- A pair of these joins a lift actuator's lower end to the tool it raises on a floor scrubber: a scrub deck or a squeegee arm.
- Datum: the tool's flat top, stainless sheet 3 or 5 mm thick.
- Pin: 8 mm, its axis 22 mm above the datum, through both lugs. Their inner faces are 47 mm apart.
- The actuator's eye between them is 18 mm across and turns a few degrees.
- Load: up to 1,000 N upward on the pair.
- Once the lugs are on the tool, no reamer or drill can reach the holes.
- Constantly wet, with detergent.
- 1,600 a year.

Detergent and a stainless neighbour settle the material: 304, 5 mm thick, laser cut, tumbled and welded on.

Since the holes cannot be finished after welding, they are drilled first to 8.2 mm. A short pin and a spacer hold the pair in line in the jig, and the 0.2 mm of play absorbs what the weld pulls.

Each lug takes 500 N. Under the pin that is 500/(8 × 5) = 12.5 MPa; above the hole 8.9 mm of steel remain, for a shear of 500/(2 × 8.9 × 5) = 5.6 MPa. The stresses are low, so stiffness and room for the weld set the shape: 44 mm long at the foot, tapering to 22 mm at the top, 35 mm high. At 22 mm the pin leaves 13 mm under the actuator's eye.

CAD program (OpenSCAD, mm):

```openscad
// Actuator lug, drawn lying flat: the tool's top is at y = 0, up is +Y, and the thickness runs along Z.

$fn = 96;

PLATE = 5;
PIN_D = 8;
LUG_RISE = 22;

LUG_HOLE = PIN_D + 0.2;  // drilled before welding, with play for the jig

BASE_HALF = 22;
TOP_HALF = 11;
LUG_TOP = LUG_RISE + 13;
CORNER_R = 8;

eps = 0.01;

// Points along an arc from angle a0 to a1
function arc(centre, r, a0, a1, steps = 24) =
    [for (i = [0 : steps])
        let (a = a0 + (a1 - a0) * i / steps)
        centre + r * [cos(a), sin(a)]];

module lug_outline() {
    side = atan2(BASE_HALF - TOP_HALF, LUG_TOP);  // direction of the right flank's normal
    x = TOP_HALF - CORNER_R * tan((90 - side) / 2);
    y = LUG_TOP - CORNER_R;

    polygon(concat(
        [[-BASE_HALF, 0], [BASE_HALF, 0]],
        arc([x, y], CORNER_R, side, 90),
        arc([-x, y], CORNER_R, 90, 180 - side)
    ));
}

module lug() {
    difference() {
        linear_extrude(PLATE) lug_outline();
        translate([0, LUG_RISE, -eps])
            cylinder(d = LUG_HOLE, h = PLATE + 2 * eps);
    }
}

lug();
```
